The lower half of a clamp is needed that fixes a welding torch to a robot's breakaway holder. After a crash the torch is changed in the cell, so the half must stay on the holder when the torch comes out.

Measured from the holder's flat top face:
- The face is 52 mm wide and 34 mm long. It has two M5 threads, 11 mm deep, 41 mm apart across the width, at mid-length.
- The torch barrel is 30 mm across. Its axis lies 23 mm above the face, along the length.
- An upper half closes over it, with its underside 24 mm up. Four M5 screws come down through it, 41 mm apart across and 21 mm along, and reach to 13 mm above the face.
- The torch weighs 0.7 kg, and its cable tugs at it.
- Heat and spatter from the arc; 400 a year.

The part is a small block with half a bore, so it is milled from 6061-T6 bar and anodised. At 400 a year an extrusion would need its own die, and would still have to be drilled.

It takes the holder's outline, 52 by 34 mm, and is 22 mm high. That leaves 2 mm of air below the upper half, so the screws pull on the barrel and not on the block. Under the barrel 8 mm of metal remain.

Two sets of screws keep the jobs apart. Two M5 heads sit in 9 mm counterbores, 8 mm above the holder, and hold this half down. The four M5 threads for the upper half are 12 mm deep, of which the screws use 9. So the torch comes out and the block stays.

The price is thin skin. Beside each head pocket only 1 mm is left toward the barrel and 1 mm toward the outside. The load passes by the four threads, which keep 3 mm.

The part in FreeCAD (millimetres):

```python
"""Torch clamp. The holder's top face lies at z = 92, not at 0; x runs along the barrel, with mid-length at x = 103, and y runs across from the middle."""

import math
import FreeCAD as App
import Part
from FreeCAD import Vector

PITCH = {3: 0.5, 4: 0.7, 5: 0.8, 6: 1, 8: 1.25, 10: 1.5, 12: 1.75, 16: 2, 24: 1.5, 27: 1.5, 30: 1.5, 32: 1.5}
TAP_DRILL = {3: 2.5, 4: 3.3, 5: 4.2, 6: 5, 8: 6.8, 10: 8.5, 16: 14, 32: 30.5}
CLEARANCE = {3: 3.4, 4: 4.5, 5: 5.5, 6: 6.6, 8: 9, 10: 11, 16: 18}
DRILL_POINT = 140


def grid(us, vs):
    return [(u, v) for u in us for v in vs]


def drill(spots, d, mouth, end):
    """Like holes at spots, from the height mouth down to the height end."""
    return [Part.makeCylinder(d / 2, mouth - end, Vector(u, v, end)) for u, v in spots]


def blind_tap(spots, d, mouth, end):
    """Blind tapped holes, with the first drill's hole and its point below the thread."""
    pilot = TAP_DRILL[d]
    reach = end - 2.5 * PITCH[d]
    point = pilot / 2 / math.tan(math.radians(DRILL_POINT / 2))
    tips = [Part.makeCone(0, pilot / 2, point, Vector(u, v, reach - point)) for u, v in spots]
    return drill(spots, d, mouth, end) + drill(spots, pilot, end, reach) + tips


TORCH_Z = 115
TORCH_BARREL = 30
BLOCK_X = (86, 120)
BLOCK_HALF = 26
BLOCK_Z = 92
BLOCK_TAPS = grid((103,), (-20.5, 20.5))
CAP_TAPS = grid((92.5, 113.5), (-20.5, 20.5))
BLOCK_SEAT = BLOCK_Z + 8
BLOCK_HOLES = (
    drill(BLOCK_TAPS, 9, TORCH_Z - 1, BLOCK_SEAT)
    + drill(BLOCK_TAPS, CLEARANCE[5], TORCH_Z - 1, BLOCK_Z)
    + blind_tap(CAP_TAPS, 5, TORCH_Z - 1, TORCH_Z - 13)
)


def jaw_section(split, back):
    """Section of a jaw round half the torch's barrel, between the split and the jaw's rounded back."""
    x = BLOCK_X[0]
    r = 2
    mid = r * (1 - math.sqrt(0.5))
    barrel = math.sqrt((TORCH_BARREL / 2) ** 2 - (TORCH_Z - split) ** 2)

    top_left = Vector(x, -BLOCK_HALF, split)
    barrel_left = Vector(x, -barrel, split)
    barrel_right = Vector(x, barrel, split)
    top_right = Vector(x, BLOCK_HALF, split)
    right = Vector(x, BLOCK_HALF, back + r)
    back_right = Vector(x, BLOCK_HALF - r, back)
    back_left = Vector(x, -BLOCK_HALF + r, back)
    left = Vector(x, -BLOCK_HALF, back + r)

    edges = [
        Part.LineSegment(top_left, barrel_left),
        Part.Arc(barrel_left, Vector(x, 0, TORCH_Z - TORCH_BARREL / 2), barrel_right),
        Part.LineSegment(barrel_right, top_right),
        Part.LineSegment(top_right, right),
        Part.Arc(right, Vector(x, BLOCK_HALF - mid, back + mid), back_right),
        Part.LineSegment(back_right, back_left),
        Part.Arc(back_left, Vector(x, -BLOCK_HALF + mid, back + mid), left),
        Part.LineSegment(left, top_left),
    ]
    return Part.Face(Part.Wire([edge.toShape() for edge in edges]))


CLAMP_JAW = (TORCH_Z - 1, BLOCK_Z)

clamp = jaw_section(*CLAMP_JAW).extrude(Vector(BLOCK_X[1] - BLOCK_X[0], 0, 0))
clamp = clamp.cut(BLOCK_HOLES).removeSplitter()

result = clamp
Part.show(result)
```
